Floor and side walls of a 57 kg indoor robot's welded body. Datum: middle of the floor's underside; x across, y along, z up; mm.
- Side faces at x ±212. Top cover's outside: z 170, falling at 35° beyond y ±224.
- End pieces of 1.52 sheet: 190 wide at y ±360, running back to y ±267 at the sides.
- Four bearing housings, pilot 56, at z 45. Each slides 8 along y, centred on y ±192.5; M6 screws at ±32 (y) and ±26 (z) from there.
- Steel rail welded inside each wall.
- Motor brackets: M6 at x ±98 and ±116, y ±88.
- Battery tray: M5 at x ±110, y 246 and 302.
- Two cross walls with tabs 20 x 1.52 at x ±120, y ±104.76.
- Wheels: 140 N up, 112 N sideways 125 below the axle. Chains: 1.2 kN along y, at x ±154 for the short one of each side and ±173 for the long one. Motor brackets: 28 N m.
- 12 a year.

Floor and walls are one laser-cut sheet of 1.52 mm DC01 with two bends, so the corner under each wall has no seam. DC01 bends tightly and welds to the end pieces and rails.

The walls stop at z 168.5, one sheet below the cover's outside, and follow its slope. The floor stops one sheet short of the end pieces' outsides, so they close over its edge.

Each housing gets a slot 56.3 high: 0.3 mm of play lets the 56 mm pilot slide while the slot still guides it. The screw holes stay round, 6.6 mm, so the housing has to bring the slots for its travel.

Slots of 20.2 x 1.72 mm locate the cross walls for welding. The hardest load is a chain's pull: 1.2 kN x 58 mm = 70 N m on the wall, shared with the welded rail. It may also leave a slight set in the thin floor beside a bracket screw; both are to be tested.

The part in CadQuery (millimetres):

```python
"""Tub. Floor and both side walls."""

import math
import cadquery as cq

SHEET = 1.52
QUARTER = 6.35
CLEAR = {3: 3.4, 4: 4.5, 5: 5.5, 6: 6.6, 8: 9, QUARTER: 7}
WHEELBASE = 381
TYRE_D = 250
AXLE_Z = TYRE_D / 2
BODY_W, BODY_L, FLOOR_Z, TOP_Z = 424, 720, 80, 250
TOP_L, SIDE_L, NOSE_W, SLOPE = 448, 534, 190, 35
BODY_H = TOP_Z - FLOOR_Z
CORNER = math.degrees(math.atan2(BODY_L - SIDE_L, BODY_W - NOSE_W))
BULKHEAD_Y = 104
BULKHEAD_TAB = 20
BULKHEAD_TAB_X = (-120, 120)
TAB_ROOM = 0.2  # round a bulkhead's tabs
HOUSING_PILOT = 56
HOUSING_PLAY = 0.3
HOUSING_SCREWS = [(x * 32, y * 26) for x in (-1, 1) for y in (-1, 1)]
SLIDE_IN, SLIDE_OUT = 2, 6  # a housing slides inward to close its chain and outward to tighten it, by 2% of the long one
SLIDE, SLIDE_Y = SLIDE_IN + SLIDE_OUT, (WHEELBASE + SLIDE_OUT - SLIDE_IN) / 2
SPROCKET_X = 151
SPROCKET_L = 25
SHAFT_L = 40
MOTOR_X = SPROCKET_X + SPROCKET_L - SHAFT_L
BRACKET_HOLES = [(x, y) for x in (-20, -38) for y in (-88, 88)]
BATTERY_Y = 274
TRAY_HOLES = [(x, y) for x in (-110, 110) for y in (-28, 28)]


def cos(degrees):
    return math.cos(math.radians(degrees))


def tan(degrees):
    return math.tan(math.radians(degrees))


def pair(distance):
    return (-distance / 2, distance / 2)


def under_hood(y):
    """Height of the hood's underside over the tub's, where it slopes."""
    return BODY_H - SHEET / cos(SLOPE) - (y - TOP_L / 2) * tan(SLOPE)


def shifted(places, by):
    return [(x + by[0], y + by[1]) for x, y in places]


def housing_cutouts(play, screw_hole):
    """For both axles of a side: the slot that a housing's pilot slides in, and the holes for its screws."""
    axles = [(y, 0) for y in pair(2 * SLIDE_Y)]
    pilot = HOUSING_PILOT + play
    return (
        cq.Workplane("YZ", origin=(0, 0, AXLE_Z - FLOOR_Z))
        .pushPoints(axles)
        .slot2D(SLIDE + pilot, pilot)
        .pushPoints([p for axle in axles for p in shifted(HOUSING_SCREWS, axle)])
        .circle(screw_hole / 2)
        .extrude(BODY_W, both=True)
    )


side_end = SIDE_L / 2 - SHEET * cos(CORNER)
knee = TOP_L / 2 - SHEET * tan(SLOPE / 2)
flat, end = BODY_W / 2 - 2 * SHEET, BODY_L / 2 - SHEET
nose = NOSE_W / 2 - SHEET * tan(CORNER / 2)
shoulder = end - (flat - nose) * tan(CORNER)

inside = (
    cq.Workplane("XY", origin=(0, 0, SHEET))
    .box(BODY_W - 2 * SHEET, 2 * side_end, BODY_H, centered=(True, True, False))
    .edges("|Y and <Z")
    .fillet(SHEET)
)
wall = (
    cq.Workplane("YZ")
    .polyline([
        (-side_end, 0),
        (side_end, 0),
        (side_end, under_hood(side_end)),
        (knee, BODY_H - SHEET),
        (-knee, BODY_H - SHEET),
        (-side_end, under_hood(side_end)),
    ])
    .close()
    .extrude(BODY_W, both=True)
    .edges("|X and >Z")
    .fillet(SHEET)
)
floor = (
    cq.Workplane("XY")
    .polyline([
        (flat, -shoulder),
        (flat, shoulder),
        (nose, end),
        (-nose, end),
        (-flat, shoulder),
        (-flat, -shoulder),
        (-nose, -end),
        (nose, -end),
    ])
    .close()
    .extrude(SHEET)
    .edges("|Z and (>Y or <Y)")
    .fillet(SHEET)
)
floor_holes = (
    cq.Workplane("XY")
    .pushPoints([(s * (MOTOR_X + x), y) for s in (1, -1) for x, y in BRACKET_HOLES])
    .circle(CLEAR[6] / 2)
    .pushPoints(shifted(TRAY_HOLES, (0, BATTERY_Y)))
    .circle(CLEAR[5] / 2)
    .pushPoints([(x, y) for x in BULKHEAD_TAB_X for y in pair(2 * BULKHEAD_Y + SHEET)])
    .rect(BULKHEAD_TAB + TAB_ROOM, SHEET + TAB_ROOM)
    .extrude(SHEET)
)

tub = (
    cq.Workplane("XY")
    .box(BODY_W, 2 * side_end, BODY_H, centered=(True, True, False))
    .edges("|Y and <Z")
    .fillet(2 * SHEET)
    .cut(inside)
    .intersect(wall)
    .union(floor)
    .cut(housing_cutouts(HOUSING_PLAY, CLEAR[6]))
    .cut(floor_holes)
)

result = tub
```
